Design the link between a welding robot's shoulder and elbow. The axes are parallel, 600 mm apart, and both reducer output faces lie in one plane. Take that plane and the shoulder axis as datum, z toward the elbow, x to the robot's front. Shoulder output: 140 mm across, nine M10 on 104 mm. Elbow output: 94 mm across, nine M8 on 66 mm. All screws go in from the outside. On each axis an M10 grease plug must open the way for a key to the M6 draw screw in the reducer's hollow middle. A 22 mm and a 14 mm conduit run along the link, entering and leaving on the outside, and need protection and a clamp half way. Gauge pins, 6 mm, enter from the outside and pass through the link into blind holes in the housings behind it, at x 18.06, z 102.42 and x 13.54, z 523.18. Peak torque 1,500 N m at the shoulder, 612 at the elbow; twist along the link 500 N m. Its weight loads the shoulder. 120 a year.

Weight and twist pull against the conduits' wish for an open channel. A channel with 8 mm walls would see about 130 MPa from the twist. So the link has two layers: a closed box next to the reducers and the conduits' channel outside it. The box is 28 by 88 mm between wall centres at its narrow end, and its shear is 500,000 / (2 × 28 × 88 × 8) = 13 MPa, and up to four times that round the holes.

Sand-cast A356 with two cores makes both hollows. The box's core is held through three 30 mm holes in the inner face. The link tapers from 122 to 94 mm, as the load does.

Round scoops at the ends let a key reach the output screws, which clamp 20 mm of metal. Slots lead from them into the channel for the conduits. Both hubs are faced and bored in one set-up, which keeps the axes parallel.

CAD program (FreeCAD, mm):

```python
"""Lower arm. The origin is on the shoulder axis; the plane of the reducers' output faces lies at y = -78, and the outside is toward -y."""

import math
import FreeCAD as App
import Part
from FreeCAD import Vector

LOWER_ARM = 600
ZERO_PIN = 6
STOCK = 3
DRAFT = 1.5
LEAD_IN = 0.5
CLEARANCE = {3: 3.4, 4: 4.5, 5: 5.5, 6: 6.6, 8: 9, 10: 11, 12: 13.5, 16: 18}
HEAD = {3: 5.5, 4: 7, 5: 8.5, 6: 10, 8: 13, 10: 16, 12: 18, 16: 24}                 # ISO 4762
BORE_SLIP = 0.1                                                                     # put on a milled bore, where a bought pilot only places it and the screws carry by friction
PORT = 10


def bolt_circle(d, count, first=0, centre=(0, 0)):
    turns = [math.radians(first + 360 * k / count) for k in range(count)]
    return [(centre[0] + d / 2 * math.cos(t), centre[1] + d / 2 * math.sin(t)) for t in turns]


def grid(us, vs):
    return [(u, v) for u in us for v in vs]


RV_60 = dict(outer=183, spigot=160, width=69.5, front=20, seat=42, pcd=172, screw=6, screws=16, output=140, out_pcd=104, out_screw=10, out_screws=9, bore=26, ring=8)
RV_25 = dict(outer=133, spigot=113, width=62, front=18, seat=38, pcd=123, screw=5, screws=16, output=94, out_pcd=66, out_screw=8, out_screws=9, bore=34, ring=8)
ZERO_R = (104, 78)
ZERO_LEAD = 10
ARM_FACE, ARM_OUTPUT = -75, -78                                                     # the lower arm's inner face, the reducers' output faces
ARM_HUBS, ARM_WAIST, ARM_BLENDS = (85, 62), (61, 47), (140, 90)
ARM_LEVELS = [(-78, 4), (-82, 0), (-125, 1.2), (-132, 3.5), (-154, 22), (-158, 29)]  # y, inset of the outline
ARM_WALL, ARM_HUB_FLOOR = 8, -98
ARM_CHANNEL, ARM_CHANNEL_Z, ARM_BOX_Z = -114, (75, 545), (82, 541)                  # floor of the conduits' channel; the closed box behind it takes the torsion
ARM_CORE_HOLES, ARM_CORE_HOLE = grid([0], (160, 310, 460)), 30                      # in the inner face
ARM_THREADS = grid([0], (220, 400))
ARM_SCOOPS, ARM_SLOT, ARM_SLOT_ENDS = (72, 49), 42, (172, 450)
ARM_WINDOW, ARM_WINDOW_Z = (122, 46), 310
ARM_PAD_Z, ARM_PAD_Y = (432, 482), -120
ARM_CLAMP_SCREW = (17, ARM_WINDOW_Z)
Y = Vector(0, 1, 0)


def line(a, b):
    return Part.LineSegment(a, b).toShape()


def arc(a, b, c):
    return Part.Arc(a, b, c).toShape()


def outline(points, y, radius=0):
    """The edges of a polygon of (x, z) with rounded corners: one radius for all, or a third number at a point."""
    corners = [Vector(p[0], y, p[1]) for p in points]
    count = len(corners)
    rounds = []
    for i, p in enumerate(points):
        corner = corners[i]
        r = p[2] if len(p) > 2 else radius
        if r:
            before = (corners[i - 1] - corner).normalize()
            after = (corners[(i + 1) % count] - corner).normalize()
            half = before.getAngle(after) / 2
            reach = r / math.tan(half)
            middle = corner + (before + after).normalize() * (r / math.sin(half) - r)
            rounds.append((corner + before * reach, middle, corner + after * reach))
        else:
            rounds.append((corner, None, corner))
    edges = []
    for i, (start, middle, end) in enumerate(rounds):
        if middle is not None:
            edges.append(arc(start, middle, end))
        edges.append(line(end, rounds[(i + 1) % count][0]))
    return edges


def oblong(us, vs, y, radius=0):
    return outline([(us[0], vs[0]), (us[1], vs[0]), (us[1], vs[1]), (us[0], vs[1])], y, radius)


def prism(edges, start, end):
    """Extrudes an outline drawn at y = start to y = end."""
    return Part.Face(Part.Wire(edges)).extrude(Vector(0, end - start, 0))


def disc(d, start, end, centre=(0, 0)):
    return Part.makeCylinder(d / 2, abs(end - start), Vector(centre[0], min(start, end), centre[1]), Y)


def bored(d, mouth, floor, centre):
    """A bore into the inner face, with its lead-in."""
    lead_in = Part.makeCone(d / 2, d / 2 + LEAD_IN, LEAD_IN, Vector(centre[0], mouth - LEAD_IN, centre[1]), Y)
    return disc(d, floor, mouth - LEAD_IN, centre).fuse(lead_in)


def zero_angle(end, turn):
    """The way from the shoulder axis (end 0) or the elbow axis (end 1) to its gauge pin's hole, with the joint at that angle."""
    return (1 - 2 * end) * (90 - ZERO_LEAD - turn)


def zero_hole(end, turn=0, centre=(0, 0)):
    return bolt_circle(2 * ZERO_R[end], 1, zero_angle(end, turn), centre)[0]


def arm_outline(y, inset):
    """Two hubs and the waist between them, with blends tangent to both."""
    low, high = (half - inset for half in ARM_WAIST)
    foot = Vector(low, y, 0)
    along = Vector(high - low, 0, LOWER_ARM).normalize()
    out = Vector(LOWER_ARM, 0, low - high).normalize()
    blends = []
    for end in (0, 1):
        hub, blend = ARM_HUBS[end] - inset, ARM_BLENDS[end] + inset
        centre = Vector(0, y, end * LOWER_ARM)
        offset = blend - (centre - foot).dot(out)
        rise = (1 - 2 * end) * math.sqrt((hub + blend) ** 2 - offset ** 2)
        middle = centre + out * offset + along * rise
        on_hub = centre + (middle - centre) * (hub / (hub + blend))
        on_side = middle - out * blend
        on_blend = middle + (on_hub + on_side - middle * 2).normalize() * blend
        blends.append((on_hub, on_blend, on_side))
    (a0, m0, b0), (a1, m1, b1) = blends
    c0, n0, d0, c1, n1, d1 = [Vector(-p.x, p.y, p.z) for p in (a0, m0, b0, a1, m1, b1)]
    return Part.Wire([
        arc(c0, Vector(0, y, inset - ARM_HUBS[0]), a0),
        arc(a0, m0, b0),
        line(b0, b1),
        arc(b1, m1, a1),
        arc(a1, Vector(0, y, LOWER_ARM + ARM_HUBS[1] - inset), c1),
        arc(c1, n1, d1),
        line(d1, d0),
        arc(d0, n0, c0),
    ])


def arm_body():
    body = Part.makeLoft([arm_outline(y, inset) for y, inset in ARM_LEVELS], True, True)
    hubs = [Part.makeCone(radius - 4.5, radius - 5.5, ARM_FACE + STOCK + 86, Vector(0, -86, end * LOWER_ARM), Y) for end, radius in enumerate(ARM_HUBS)]
    us, vs, start = (30, ARM_WAIST[1] + 7), ARM_PAD_Z, ARM_LEVELS[1][0]
    draw = (start - ARM_PAD_Y) * math.tan(math.radians(DRAFT))
    pad = Part.makeLoft([
        Part.Wire(oblong(us, vs, start, 3)),
        Part.Wire(oblong((us[0] + draw, us[1] - draw), (vs[0] + draw, vs[1] - draw), ARM_PAD_Y, 3 - draw)),
    ], True, True)
    return body.multiFuse([*hubs, pad]).removeSplitter()


def arm_scoop(end, y):
    """The keyhole round a hub's screws; its slot lets the conduits into the arm."""
    toward, z = 1 - 2 * end, end * LOWER_ARM
    r, tip, half = ARM_SCOOPS[end], ARM_SLOT_ENDS[end], ARM_SLOT / 2
    neck = z + toward * (r - half * math.cos(math.radians(35))) / math.sin(math.radians(35))
    a, b = r * math.cos(math.radians(35)), z + toward * r * math.sin(math.radians(35))
    edges = outline([(a, b), (half, neck, 60), (half, tip, half - 1), (-half, tip, half - 1), (-half, neck, 60), (-a, b)], y)
    # the hub's arc closes the keyhole
    edges[-1] = arc(Vector(-a, y, b), Vector(0, y, z - toward * r), Vector(a, y, b))
    return edges


def arm_inside(ends, y):
    """The outline between the side walls, from one height to another."""
    side = [(ARM_WAIST[0] + (ARM_WAIST[1] - ARM_WAIST[0]) * z / LOWER_ARM - ARM_WALL - 1, z) for z in ends]
    return outline([*side, *((-x, z) for x, z in side[::-1])], y)


def arm_box():
    """The closed hollow behind the channel, with the prints of its core."""
    inner, floor = ARM_LEVELS[0][0] - ARM_WALL, ARM_CHANNEL + ARM_WALL
    box = prism(arm_inside(ARM_BOX_Z, floor), floor, inner)
    box = box.makeFillet(6, box.Edges)
    return box.multiFuse([disc(ARM_CORE_HOLE, inner - 2, inner + 38, hole) for hole in ARM_CORE_HOLES]).removeSplitter()


def arm_window(y):
    r = ARM_WINDOW[1] / 2
    low, high = ARM_WINDOW_Z - ARM_WINDOW[0] / 2, ARM_WINDOW_Z + ARM_WINDOW[0] / 2
    a, b, c, d = Vector(r, y, low + r), Vector(r, y, high - r), Vector(-r, y, high - r), Vector(-r, y, low + r)
    return [line(a, b), arc(b, Vector(0, y, high), c), line(c, d), arc(d, Vector(0, y, low), a)]


def arm_room():
    outer = ARM_LEVELS[-1][0] + ARM_WALL
    room = prism(arm_inside(ARM_CHANNEL_Z, ARM_CHANNEL), ARM_CHANNEL, outer)
    # the long edges at the outer wall, then all the long edges
    room = room.makeChamfer(22, [e for e in room.Edges if e.Length > 400 and abs(e.CenterOfMass.y - outer) < 0.01])
    room = room.makeFillet(6, [e for e in room.Edges if e.Length > 400])
    tools = []
    for end in (0, 1):
        tools.append(prism(arm_scoop(end, ARM_CHANNEL), ARM_CHANNEL, outer - 35))
        tools.append(disc(2 * ARM_SCOOPS[end] - 4, ARM_HUB_FLOOR - 2, ARM_CHANNEL, (0, end * LOWER_ARM)))
    tools.append(prism(arm_window(outer + 10), outer + 10, outer - 35))
    return room.multiFuse(tools).removeSplitter()


def arm_casting():
    return arm_body().cut(arm_room()).cut(arm_box())


def screw_seat(unit):
    return unit["out_pcd"] + HEAD[unit["out_screw"]] + 6


part = arm_casting()
# Takes the machining stock off the inner face
part = part.cut(Part.makeBox(200, 2 * STOCK + 2, LOWER_ARM + 200, Vector(-100, ARM_FACE, -100)))
for end, unit in enumerate((RV_60, RV_25)):
    centre = (0, end * LOWER_ARM)
    part = part.cut(bored(unit["output"] + BORE_SLIP, ARM_FACE, ARM_OUTPUT, centre))
    part = part.cut(disc(screw_seat(unit), ARM_HUB_FLOOR, ARM_HUB_FLOOR - 3, centre))
    holes = [disc(CLEARANCE[unit["out_screw"]], ARM_HUB_FLOOR, ARM_OUTPUT, point) for point in bolt_circle(unit["out_pcd"], unit["out_screws"], 0, centre)]
    holes.append(disc(PORT, ARM_HUB_FLOOR, ARM_OUTPUT, centre))      # grease inlet, and the key's way to the draw screw
    holes.append(disc(ZERO_PIN, ARM_LEVELS[0][0], ARM_CHANNEL, zero_hole(end, 0, centre)))
    part = part.cut(holes)
threads = [disc(5, ARM_CHANNEL, ARM_CHANNEL + ARM_WALL, ARM_CLAMP_SCREW)]
threads += [disc(5, ARM_LEVELS[-1][0], ARM_LEVELS[-1][0] + ARM_WALL, point) for point in ARM_THREADS]
part = part.cut(threads)

result = part.removeSplitter()
Part.show(result)
```
